Where a flat three-core lead leaves a micro servo, something must hold it against a pull and keep the hard edges off it. The lead is 3.3 × 1.1 mm and passes with its centre 1.2 mm above the floor of a notch 4.2 mm wide and 2.4 high in a wall 1.05 mm thick; the notch is open at the top until the metal case closes it. Behind the wall there is 2.8 mm of depth before the solder pads, but only 1.65 before the edge of their board, which reaches from 0.3 below the notch's floor to 0.5 above it. The room there ends 0.7 below the notch's floor and has a width of 6.2 mm from 0.4 above the notch's floor upward but only the notch's width below that, and outside the lead is bent by hand at −10 to 50 °C.

A soft piece can fill the notch and grip the lead at once, so this is moulded in TPE. The neck is 2.75 mm high for a 2.4 mm notch. When the case closes on it, it is squeezed by 13 %, which holds it without a fastener.

A pull on the lead has to end at the wall. A flange 1.2 mm thick lies behind it and overlaps the notch on all four sides. It is 6 mm wide above, and narrows to 4.2 mm at its foot, where there is no more room. The lead is glued in its slot, so the pull reaches the flange and not the solder.

Outside, a 0.8 mm collar keeps the grommet from slipping inward, and a nose 1.2 mm longer carries the lead past the wall's edge before it bends. The slot runs across the mould's opening and needs a slide, the price of a one-piece grip round the lead.

CAD program (build123d, mm):

```python
"""Grommet. Its origin is on the floor of the notch, at the inner face of the wall. The flange lies flat behind the wall on all four sides of the notch. Drawn free; the case squeezes the neck by 13 %."""

from build123d import *

LENGTH = 22.8
LOW_SEAM = 3.9
THIN_WALL = 0.8
EDGE_R = 0.3
ROOM = 0.1
RELIEF_H = 1.1
WELL_L = 20.7
LEDGE_Z = RELIEF_H + THIN_WALL
CORE_D, CORE_PITCH = 1.1, 1.1
LEAD_Z = 2.7
NECK_W, NECK_Z, FLANGE_W, FLANGE_T, FLANGE_ENDS, COLLAR_T, NOSE_L, GROMMET_SQUEEZE = 4.2, 1.5, 6, 1.2, (1, 4.9), 0.8, 1.2, 0.35

neck_l, high = (LENGTH - WELL_L) / 2, LOW_SEAM - NECK_Z + GROMMET_SQUEEZE
foot, shoulder, top = FLANGE_ENDS[0] - NECK_Z, LEDGE_Z + ROOM - NECK_Z, FLANGE_ENDS[1] - NECK_Z
with BuildPart() as grommet:
    with BuildSketch():
        Rectangle(NECK_W, neck_l + COLLAR_T + NOSE_L, align=(Align.CENTER, Align.MIN))
        with Locations((0, neck_l + COLLAR_T / 2)):
            RectangleRounded(FLANGE_W, COLLAR_T, EDGE_R)
    extrude(amount=high)
    with BuildSketch(Plane.XZ):
        for width, bottom in ((NECK_W, foot), (FLANGE_W, shoulder)):
            with Locations((0, top)):
                RectangleRounded(width, top - bottom, EDGE_R, align=(Align.CENTER, Align.MAX))
    extrude(amount=FLANGE_T)
    with BuildSketch(Plane.XZ):
        with Locations((0, LEAD_Z - NECK_Z)):
            SlotCenterToCenter(2 * CORE_PITCH, CORE_D)
    extrude(amount=LENGTH, both=True, mode=Mode.SUBTRACT)

result = grommet.part
```
